- One piece that serves as upper arm and as shin of a tabletop humanoid; four a robot, 800 a year.
- Datum: middle of the first servo's axis, which runs along y; z up, mm.
- First servo, held by this piece: case x ±10, y ±20, z 10 to −30. M2 threads in both y faces at z −20, x ±7 and z −27, x 0. Its output discs, 20 in diameter, turn at y ±21 to ±25; a neighbour's cheeks, radius 15, turn outside y ±24.2.
- Second axis: parallel, at z −56. Another servo turns there by up to 105° each way, its nose corners sweeping a radius of 13.5. Its discs have faces at y ±24; 10 hubs and four 3.6 bosses on a 16 circle reach ±25, tapped M2. One disc drives, the other idles.
- A flat lead, 4 × 1.3, passes under the first servo's tail, and one may cross above the second servo.
- Load: 2.45 N m at stall, through the driven side.

Both ends hold a servo from two sides, so the link is an H: two cheeks up on the first case, two down over the second servo's discs, and one web across.

The web lies from 33 to 37.7 mm below the first axis. That leaves 3 mm under the servo's tail and 4.8 mm above the second servo's sweep, and a flat lead passes through either gap. Small shoulders in the corners stop the tail before it reaches the lead.

The upper cheeks stay inside y 24 so that the neighbour's cheeks can turn, then step out to 29 mm for the fork. They are 3.8 mm thick and 22 mm wide. A stall in one cheek alone gives 2,450 / (3.8 × 22² / 6) = 8 MPa, and about 11 MPa across the screw holes.

It is printed in PETG on edge, so the layers run along the cheeks. Pockets for the hub and three bosses carry the torque, and flared mouths guide both servos in.

The model, in CadQuery:

```python
"""Limb link. Upper arm and shin: two cheeks on one servo's case, and a fork on the next one's discs."""

import cadquery as cq

SERVO_W, SERVO_H, SERVO_NOSE, SERVO_TAIL, SERVO_R = 20, 40, 10, 30, 1.5
CASE_HOLES = [(20, -7), (20, 7), (27, 0)]
DISC_FACE = 25
DISC_PCD = 16
DISC_BOSS_D = 3.6
DISC_BOSS_H = 1
HUB_D = 10
M2_CLEAR = 2.4
M2_SINK = 4.4
LINK = 56
FIT = 0.2
EDGE = 0.8
LEAD_IN = 0.7
BAY, BAY_OUT = SERVO_H / 2 + FIT, 24  # cheeks on a servo's case
FORK, FORK_OUT = DISC_FACE + FIT, 29  # cheeks on its horn and idler
LAND, LAND_PAST = FORK - DISC_BOSS_H, 1.5  # the step inside a cheek bears on the disc's face, from the web to just past the axis
KEY_W = DISC_BOSS_D + 0.2  # pockets in the step take the disc's bosses as keys, and its hub as a pilot
CHEEK_R = 15
ACCESS_D = HUB_D + 2 * FIT
NECK_BLEND = 14
LINK_W, LINK_START, LINK_WEB, LINK_JOG, LINK_NOTCH_R = 22, 15, (33, 37.7), (34, 40), 16
LINK_STOP = (2, 1.2)  # a shoulder in each corner seats the servo's tail: width, height of its lips
SERVO_L, SERVO_MID = SERVO_NOSE + SERVO_TAIL, (SERVO_TAIL - SERVO_NOSE) / 2


def both(*points):
    """Half an outline and its mirror image."""
    return [*points, *[(-u, v) for u, v in reversed(points)]]


def disc_way():
    """The room that horn and idler need to slide into the fork, toward its web, until hub and bosses stop in their pockets."""
    room = (
        cq.Workplane("YZ")
        .polyline(both((FORK, -LINK - 2 * CHEEK_R), (FORK, -LINK - LAND_PAST), (LAND, -LINK + LEAD_IN - LAND_PAST)))
        .close()
        .extrude(CHEEK_R + 1, both=True)
    )
    for x, z, width in ((0, 0, ACCESS_D), (0, DISC_PCD / 2, KEY_W), (DISC_PCD / 2, 0, KEY_W), (-DISC_PCD / 2, 0, KEY_W)):
        slot = (
            cq.Workplane("XZ")
            .center(x, -LINK - DISC_PCD / 2)
            .slot2D(2 * (z + DISC_PCD / 2) + width, width, 90)
            .extrude(FORK, both=True)
        )
        room = room.union(slot)
    return room


def cheek_mouths():
    """The lead-in round the inner edges of the fork's tips."""
    ring = (
        cq.Workplane("XY", origin=(0, 0, -LINK))
        .polyline([
            (CHEEK_R - LEAD_IN, -FORK),
            (CHEEK_R + LEAD_IN, -FORK - 2 * LEAD_IN),
            (CHEEK_R + LEAD_IN, FORK + 2 * LEAD_IN),
            (CHEEK_R - LEAD_IN, FORK),
        ])
        .close()
        .revolve(360, (0, 0, 0), (0, 1, 0))
    )
    upper = cq.Workplane("XY", origin=(0, 0, -LINK - LAND_PAST - LEAD_IN)).box(
        4 * CHEEK_R, 4 * FORK, 2 * CHEEK_R, centered=(True, True, False)
    )
    return ring.cut(upper)


def bay_mouth():
    """The lead-in of the bay between the cheeks on the servo's case."""
    return (
        cq.Workplane("YZ")
        .polyline(both((BAY + 2 * LEAD_IN, -LINK_START + 2 * LEAD_IN), (BAY, -LINK_START - 2 * LEAD_IN)))
        .close()
        .extrude(CHEEK_R, both=True)
    )


def servo_room():
    """A servo's case with its play."""
    return (
        cq.Workplane("XY", origin=(0, 0, -SERVO_MID))
        .box(SERVO_W + 2 * FIT, 2 * BAY, SERVO_L + 2 * FIT)
        .edges("|Y")
        .fillet(SERVO_R + FIT)
    )


end = LINK + CHEEK_R + 1
side = (
    cq.Workplane("YZ", origin=(-CHEEK_R - 1, 0, 0))
    .polyline(both(
        (BAY, -LINK_WEB[0]), (BAY, 0), (BAY_OUT, 0), (BAY_OUT, -LINK_JOG[0]),
        (FORK_OUT, -LINK_JOG[1]), (FORK_OUT, -end), (LAND, -end), (LAND, -LINK_WEB[1]),
    ))
    .close()
    .extrude(2 * (CHEEK_R + 1))
    .edges(cq.selectors.BoxSelector((-1, -FORK_OUT - 1, -LINK_JOG[1] - 1), (1, FORK_OUT + 1, -LINK_WEB[0] - 0.5)))
    .fillet(3.5)
)
face = (
    cq.Workplane("XY", origin=(0, 0, -(LINK_START + LINK) / 2))
    .box(LINK_W, 2 * FORK_OUT, LINK - LINK_START)
    .edges("|Y and >Z")
    .fillet(3.5)
    .union(cq.Workplane("ZX", origin=(0, -FORK_OUT, -LINK)).circle(CHEEK_R).extrude(2 * FORK_OUT))
    .edges(cq.selectors.BoxSelector((-LINK_W / 2 - 1, -1, CHEEK_R * 0.6 - LINK), (LINK_W / 2 + 1, 1, CHEEK_R * 0.8 - LINK)))
    .fillet(NECK_BLEND)
)
link = side.intersect(face).faces("<Y or >Y").edges("%CIRCLE").fillet(EDGE)

link = link.cut(cq.Workplane("XZ").circle(LINK_NOTCH_R).extrude(FORK_OUT, both=True))
link = link.cut(cq.Workplane("XZ").center(0, -LINK).circle(ACCESS_D / 2).extrude(FORK_OUT, both=True))

for s in (-1, 1):
    stop = cq.Workplane("XY", origin=(0, s * (BAY - LINK_STOP[0] / 2), -LINK_WEB[0])).box(
        LINK_W, LINK_STOP[0], LINK_WEB[0] + LINK_STOP[1] - SERVO_TAIL - FIT, centered=(True, True, False)
    )
    link = link.union(stop)

link = link.cut(servo_room()).cut(bay_mouth()).cut(disc_way()).cut(cheek_mouths())

# Countersunk M2 clearance holes through the cheeks
DISC_HOLES = [(DISC_PCD / 2, 0), (0, DISC_PCD / 2), (0, -DISC_PCD / 2)]
for s in (1, -1):
    case_side = cq.Plane(origin=(0, s * BAY_OUT, 0), xDir=(0, 0, -1), normal=(0, s, 0))
    disc_side = cq.Plane(origin=(0, s * FORK_OUT, -LINK), xDir=(0, 0, 1), normal=(0, s, 0))
    for plane, holes in ((case_side, CASE_HOLES), (disc_side, DISC_HOLES)):
        link = (
            link.copyWorkplane(cq.Workplane(plane))
            .pushPoints(holes)
            .cskHole(M2_CLEAR, M2_SINK, 90, depth=4.6)
        )

result = link
```
